Fifteen heater tubes are fixed at the front of a sliding tray. This part carries their far ends inside a hot-air duct. Datum: the middle of the tube field; mm.
- Tubes: 15 across, in columns at 0, ±87.5 and ±175. In each column they are 54 apart, with the middle one at +13, -13, +13, -13, +13 from left to right.
- They reach about 400 °C and grow 5 lengthwise. The far ends weigh 9 kg together.
- The tray holds this part by M4 screws at (±206, ±55).
- Cover a window of 432 x 164 in the duct's rear wall, 1 mm behind.
- The tray leaves through a front window of 442 x 179. Pulled level, it must stop there; lifted by 4, it must pass.
- Both windows are centred on the datum. 600 a year.

The tubes must be held up yet free to grow, so each passes through a plain 15.5 mm hole with 0.25 mm of play all round. Tubes near 400 °C would spoil a zinc coat, which leads to stainless steel. With about 0.6 kg on each hole, 1.2 mm sheet is enough, laser cut and left flat.

The plate is 440 x 173 mm and sits 2 mm low. It overlaps the rear window by 4 mm at the sides, 6.5 mm below and 2.5 mm above, so little hot air escapes there.

The same outline makes the stop. A tab 60 mm wide reaches down to 93 mm below the datum, while the front window ends at 89.5 mm, so a tray pulled level catches by 3.5 mm. Lifted by 4 mm, the tab clears the lower edge by 0.5 mm and the plate's top clears the upper edge by 1 mm.

Four 4.5 mm holes take the M4 screws.

CAD program (build123d, mm):

```python
"""Main end plate. The sheaths slide in it as they grow. Its tab catches under the front window, until the drawn tray is lifted over."""

from build123d import *

THIN = 1.2
CLEARANCE = {3: 3.2, 4: 4.5, 5: 5.5, 6: 7, 8: 9, 10: 10.5, 12: 13.5, 16: 17, 22: 22.5}
TRAY_W = 440
TRAY_H = 178
END_SCREWS = (412, 110)
TRAY_LIFT = 4
TRAY_STOP_W = 60
ROW_PITCH, ROW_SPAN, STAGGER = 54, 350, 13
MAIN_COLUMNS = 5
SLIDE_HOLE = 15.5


def grid(across, up, columns=2, rows=2):
    return [((i - (columns - 1) / 2) * across, (j - (rows - 1) / 2) * up) for j in range(rows) for i in range(columns)]


def element_row(columns, row=0):
    return [(ROW_SPAN * (k / (columns - 1) - 0.5), row * ROW_PITCH + STAGGER * (-1) ** k) for k in range(columns)]


def element_field(columns):
    """Three rows of tubes, from the top."""
    return [point for row in (1, 0, -1) for point in element_row(columns, row)]


columns = MAIN_COLUMNS

with BuildPart() as piece:
    with BuildSketch():
        with Locations((0, -TRAY_LIFT / 2)):
            RectangleRounded(TRAY_W, TRAY_H - 1 - TRAY_LIFT, 2)
        with Locations((0, -TRAY_H / 2)):
            RectangleRounded(TRAY_STOP_W, 2 * TRAY_LIFT, 2)
    extrude(amount=-THIN)
    with Locations(*element_field(columns)):
        Hole(SLIDE_HOLE / 2)
    with Locations(*grid(*END_SCREWS)):
        Hole(CLEARANCE[4] / 2)

result = piece.part
```
